Three 200 A, 600 V switch poles at 80 mm pitch stand on the earthed steel side wall of a busway plug-in box, and this base carries their fixed copper, half of each rotor bearing and the insulation between them. The rotor's axis is 71 mm off the wall; from it, wall and hood screws come 85 mm below and 25 mm above, 110 mm each side of the middle pole, and 30 mm journals turn 38 degrees at 40 and 103 mm each side. In each pole two 25 mm bars lie 17 mm off the wall: the line bar ends 38 mm below the axis and is screwed at 46, the fuse terminal runs from 12.5 mm below to 25.5 above, where it bends away, and is screwed at 17.5; the tips of M6 contact screws stand 0.9 mm out of the bars' backs, 66 mm below the axis and on it; the copper runs warm beside arcs, creepage to the wall is 25.4 mm, a 12 mm finger must not reach the line contacts, and we need 1,000 a year for dry rooms up to 40 °C.

Warm copper is screwed hard onto this base for years, and a thermoplastic would creep under it. I compression-mould it in BMC, with a hollow deck of 4 mm walls and 0.6 degrees of draft.

The deck is 17 mm high and runs on to 39 mm above the axis. From the fuse terminal's bend that gives 13 mm along the deck and 17 down its end, 30 mm of creepage to the wall, and 25.5 even if copper less than 1 mm off the deck counts as touching. The ribs that guide the bars end 25 mm above the axis, just short of the bend. If they ran on to 36 mm, 0.3 mm beside the bending copper, they would offer a shorter way: 4 mm down a rib's side, 3 along the deck and 17 down its end, about 24 mm where 25.4 is needed. A 14 mm rib between line and load copper lengthens their 25.5 mm surface path to 47.5, for the path can follow the 3 mm guide ribs, and the rib stands only 11 mm above those.

Four barriers flank the poles and rise to the axis, where half-round seats of 15.2 mm radius give the journals 0.2 mm of play. Short cross walls between the fuse terminals keep a finger from the line contacts. Ribs 25.6 mm apart hold each bar straight. All screw holes are cored blind, 12 mm deep under the bars and 14 in the posts, so no screw joins live copper to the wall.

The part in CadQuery (millimetres):

```python
"""Switch base, drawn lying on the side wall: z counts off the wall, x upward from the rotor's axis, y from the middle pole."""

import math

import cadquery as cq

PLAY = 0.2
CORED = 4.2
PITCH = 80
POLES = (-PITCH, 0, PITCH)
BAR_W = 25
DECK, RIB, DRAFT, POST_D = 17, 4, 0.6, 13
AXIS_OUT = 71
JOURNAL_D = 30
JAW_DROP = 66
STRAP_FIX = -46
TERMINAL_FIX = 17.5
BASE_FROM = -109
BASE_TO = 32
HOOD_TO = 24
DECK_TO = 39  # for 25.4 of creepage from the fuse terminals to the side wall
GUIDE_TO = 25  # the guide ribs end before the fuse terminals bend away, or they would shorten that creepage
BARRIERS = (-103, -PITCH / 2, PITCH / 2, 103)
POSTS = [(x, y) for x in (-85, 25) for y in (-110, 110)]


def drafted(z0, z1, x0, y0, x1, y1, r=0):
    """A moulded block that narrows from z0 to z1."""
    outline = cq.Sketch().rect(x1 - x0, y1 - y0)
    if r:
        outline = outline.vertices().fillet(r)
    return (
        cq.Workplane("XY", origin=((x0 + x1) / 2, (y0 + y1) / 2, z0))
        .placeSketch(outline)
        .extrude(z1 - z0, taper=DRAFT)
    )


def bosses(z0, z1, d, points):
    """Moulded bosses or cored holes that narrow from d at z0 toward z1."""
    height = abs(z1 - z0)
    cone = cq.Solid.makeCone(
        d / 2,
        d / 2 - height * math.sin(math.radians(DRAFT)),
        height,
        cq.Vector(0, 0, 0),
        cq.Vector(0, 0, 1 if z1 > z0 else -1),
    )
    return (
        cq.Workplane("XY", origin=(0, 0, z0))
        .pushPoints(points)
        .eachpoint(lambda loc: cone.moved(loc))
    )


def deck(x0, x1, half):
    """A raised floor, hollow beneath, with a pair of guide ribs for each pole's bar."""
    floor = drafted(0, DECK, x0, -half, x1, half, 3).cut(
        drafted(0, DECK - RIB, x0 + RIB, RIB - half, x1 - RIB, half - RIB, 2)
    )
    for y in [pole + s * (BAR_W / 2 + 1.8) for pole in POLES for s in (-1, 1)]:
        floor = floor.union(drafted(DECK, DECK + 3, x0 + 3, y - 1.5, GUIDE_TO, y + 1.5))
    return floor


def rotor_seats(z):
    return (
        cq.Workplane("XZ", origin=(0, 0, z))
        .circle(JOURNAL_D / 2 + PLAY)
        .extrude(2 * PITCH, both=True)
    )


screws = [(x, y) for x in (STRAP_FIX, TERMINAL_FIX) for y in POLES]

base = deck(BASE_FROM - 1, DECK_TO, POSTS[-1][1] + 8)
for y in BARRIERS:
    base = base.union(drafted(DECK, AXIS_OUT, BASE_FROM, y - RIB / 2, BASE_TO, y + RIB / 2))
base = base.union(
    drafted(DECK, DECK + 14, -33, BARRIERS[0], -30, BARRIERS[-1])  # lengthens the creepage from line to load
)
for y in BARRIERS[1:3]:  # walls between the fuse terminals keep a finger from the line jaws
    base = base.union(drafted(DECK, AXIS_OUT, HOOD_TO - RIB, y - 25, HOOD_TO, y + 25))

result = (
    base.cut(rotor_seats(AXIS_OUT))
    .union(bosses(DECK, AXIS_OUT, POST_D, POSTS))
    .union(bosses(DECK - RIB, 0, POST_D, POSTS + screws))
    .cut(bosses(DECK, DECK - 12, CORED, screws))
    .cut(bosses(DECK, DECK - 1.8, 8, [(x, y) for x in (-JAW_DROP, 0) for y in POLES]))  # room for the contact screws' tips
    .cut(bosses(0, 14, CORED, POSTS))
    .cut(bosses(AXIS_OUT, AXIS_OUT - 14, CORED, POSTS))
)
```
